A belt drive lies open on the flat side of a robot's wrist fork, and needs a cover against cutting dust and fingers that can be taken off to service the belt. With the wrist's pitch axis as datum and x running back along the arm, a belt 48 mm across turns about the axis and a 35 mm pulley at x 165, both standing up to 16 mm out of the flat. M4 threads lie at x -35, 95 and 232 mm, at ±35, ±38 and ±18 mm across; the fork's end is rounded to 60 mm about the axis. The yearly need is 120 covers, in a workshop that reaches 35 °C.

Few covers share the tool's cost, so everything is shaped to come out of a plain two-plate mould, without slides. The material is PC-ABS, which is tough against knocks, with an even 3 mm wall.

The outline is 295 mm long and 100 mm wide at most, and closes round the wrist's end so that the whole rim stays on the flat. The walls lean in by 4° for release and meet the top in an 8 mm radius. The cover is 46 mm high at the axis, and its top falls by 3° toward the elbow.

Six screws sit low, on 3 mm of plastic at the rim, so short M4 screws reach the metal. A 9 mm wide flute leads down the side to each; being open along the pull, it needs no core from the side. Inside, the flutes' walls meet the shell with a 1.5 mm radius, which avoids a sharp notch there. At the foot of each flute, 1 mm from the screw's head, a sharp corner would be such a notch too, so it has a 0.5 mm radius. The screw's play in its 4.8 mm hole can take 0.4 mm of that gap; the 0.6 mm left clears the radius, and the head lies flat.

The model, in build123d:

```python
"""Belt cover."""

import math
from typing import NamedTuple
from build123d import *

CENTRE = ((0, 0),)
PITCH = {3: 0.5, 4: 0.7, 5: 0.8, 6: 1, 8: 1.25, 10: 1.5, 11: 0.75, 12: 1.75, 14: 1, 16: 2, 20: 1.5, 22: 1, 24: 1, 25: 1.5, 30: 1, 32: 1, 36: 1.5}  # M11, M14, and from M20 on, fine threads
CLEAR = {3: 3.4, 4: 4.5, 5: 5.5, 6: 6.6, 8: 9, 10: 11, 12: 13.5, 16: 17.5}
DRAFT = 1.5
LEAD_IN = 0.6


def on_z(z, x=0, y=0, way=1):
    return Plane((x, y, z), x_dir=(1, 0, 0), z_dir=(0, 0, way))


def corners(w, h, x=0, y=0):
    return tuple((x + i * w / 2, y + j * h / 2) for i, j in ((-1, -1), (1, -1), (1, 1), (-1, 1)))


class Cut(NamedTuple):
    """A machined feature. face: all over the plane is taken off, depth high; bore, seat (H7, with a lead-in), pocket, drill, ream, tap: depth under the plane."""
    kind: str
    plane: Plane
    size: object  # a diameter, or (width, height, corner radius)
    depth: float
    spots: tuple = CENTRE


FOREARM_LENGTH = 835
BELT_COVER_H = 46
BELT_COVER_FALL = 3
COVER_WALL = 3
COVER_OUTLINE = ((592, 23), (619, 42), (770, 50), (858, 49), (887, 28))  # half of it: along the arm from the elbow's axis, and across from the arm's middle; the whole rim lies on the milled face
COVER_HOLES = ((603, -18), (603, 18), (740, -38), (740, 38), (870, -35), (870, 35))


def outline(points):
    """A face from corners (x, y) or (x, y, radius)."""
    with BuildSketch() as sketch:
        Polygon(*[p[:2] for p in points], align=None)
        for p in points:
            if len(p) > 2 and p[2]:
                fillet(sketch.vertices().sort_by_distance((p[0], p[1], 0))[0], p[2])
    face = sketch.sketch.face()
    return face if face.normal_at().Z > 0 else -face


def oblong(w, h, r=0, x=0, y=0):
    return outline([(*p, r) for p in corners(w, h, x, y)])


def turned(profile, plane=Plane.XY):
    """Corners (diameter, z) or (diameter, z, radius) turned about the plane's normal."""
    return plane.location * Solid.revolve(Plane.XZ * outline([(p[0] / 2, *p[1:]) for p in profile]), 360, Axis.Z)


def drawn(face, plane, low, high, draft=DRAFT):
    """A prism along the pull, from the plane on. It narrows away from the plane by the draft; a negative draft widens it."""
    with BuildPart() as prism:
        for amount in (low, high):
            if amount:
                extrude(plane * face, amount=abs(amount), dir=plane.z_dir * math.copysign(1, amount), taper=draft)
    return prism.part


def machine(cuts):
    """Takes the machined features off the piece that is being built."""
    for kind, plane, size, depth, spots in cuts:
        low, high = (0, depth) if kind == "face" else (-depth, 0)
        if kind == "tap":
            core, floor = size - PITCH[size], low - 3 * PITCH[size]
            tool = turned([(0, floor), (core, floor), (core, low), (size, low), (size, 0), (0, 0)])
        elif kind == "seat":
            tool = turned([(0, low), (size, low), (size, -LEAD_IN), (size + 2 * LEAD_IN, 0), (0, 0)])
        elif isinstance(size, tuple):
            tool = Solid.extrude(Pos(0, 0, low) * oblong(*size), (0, 0, depth))
        else:
            tool = Solid.make_cylinder(size / 2, depth, Plane.XY.offset(low))
        add([plane.location * Pos(*spot) * tool for spot in spots], mode=Mode.SUBTRACT)


SCREW_WELL = 9  # across, round the head of each cover screw
FLUTE_FOOT_R = 0.5  # where a flute's walls meet the screw's seat; it stays clear of the head


def screw_flutes(spots, turns, height, wall=0):
    """Grooves that lead down a cover's side to its screws; with wall, what stands round them inside."""
    groove = oblong(40 + 2 * wall, SCREW_WELL + 2 * wall, SCREW_WELL / 2 - 0.1 + wall, 20 - SCREW_WELL / 2)
    return [drawn(groove, Plane(Pos(*spot, COVER_WALL - wall) * Rot(0, 0, turn)), 0, height + wall, -1) for spot, turn in zip(spots, turns)]


def round_foot(flute):
    """Rounds the lower edge of a flute's tool, so that no sharp corner is left beside the screw's head."""
    with BuildPart() as tool:
        add(flute)
        fillet(tool.faces().sort_by(Axis.Z)[0].edges(), FLUTE_FOOT_R)
    return tool.part


def cover_holes(spots, seat=0):
    return [Cut("drill", on_z(seat + COVER_WALL), CLEAR[4] + 0.3, COVER_WALL, spots)]


def cover_room(room, bosses):
    """The room in a cover, rounded by half a wall where the bosses of its screws meet the shell."""
    with BuildPart() as hollow:
        add(room)
        add(bosses, mode=Mode.SUBTRACT)
        fillet([edge for edge in new_edges(room, *bosses, combined=hollow.part) if edge.center().Z > 1], COVER_WALL / 2)
    return hollow.part


def make_fluted_cover(skin, room, spots, turns):
    height = skin.bounding_box().max.Z
    with BuildPart() as cover:
        add(skin)
        add([round_foot(flute) for flute in screw_flutes(spots, turns, height)], mode=Mode.SUBTRACT)
        add(cover_room(room, screw_flutes(spots, turns, height, COVER_WALL)), mode=Mode.SUBTRACT)
        machine(cover_holes(spots))
    return cover.part


def domed(rim, height, taper, radius, wall, fall=0):
    """fall: its top slopes down toward +x by so many degrees."""
    with BuildPart() as body:
        extrude(Face(rim.outer_wire().offset_2d(-wall)) if wall else rim, amount=height - wall + 2 * fall, dir=(0, 0, 1), taper=taper)
        if fall:
            split(bisect_by=Plane(Pos(0, 0, height - wall) * Rot(0, fall, 0)), keep=Keep.BOTTOM)
        fillet(body.faces().sort_by(Axis.Z)[-1].edges(), radius - wall)
    return body.part


SIDE_COVER_HOLES = tuple((FOREARM_LENGTH - a, u) for a, u in COVER_HOLES)
height = BELT_COVER_H
fall = BELT_COVER_FALL

rim = outline([(FOREARM_LENGTH - a, side * u, 22) for side in (1, -1) for a, u in COVER_OUTLINE[::side]])

result = make_fluted_cover(*(domed(rim, height, 4, 8, wall, fall) for wall in (0, COVER_WALL)), SIDE_COVER_HOLES, (-45, 45, -90, 90, -135, 135))
```
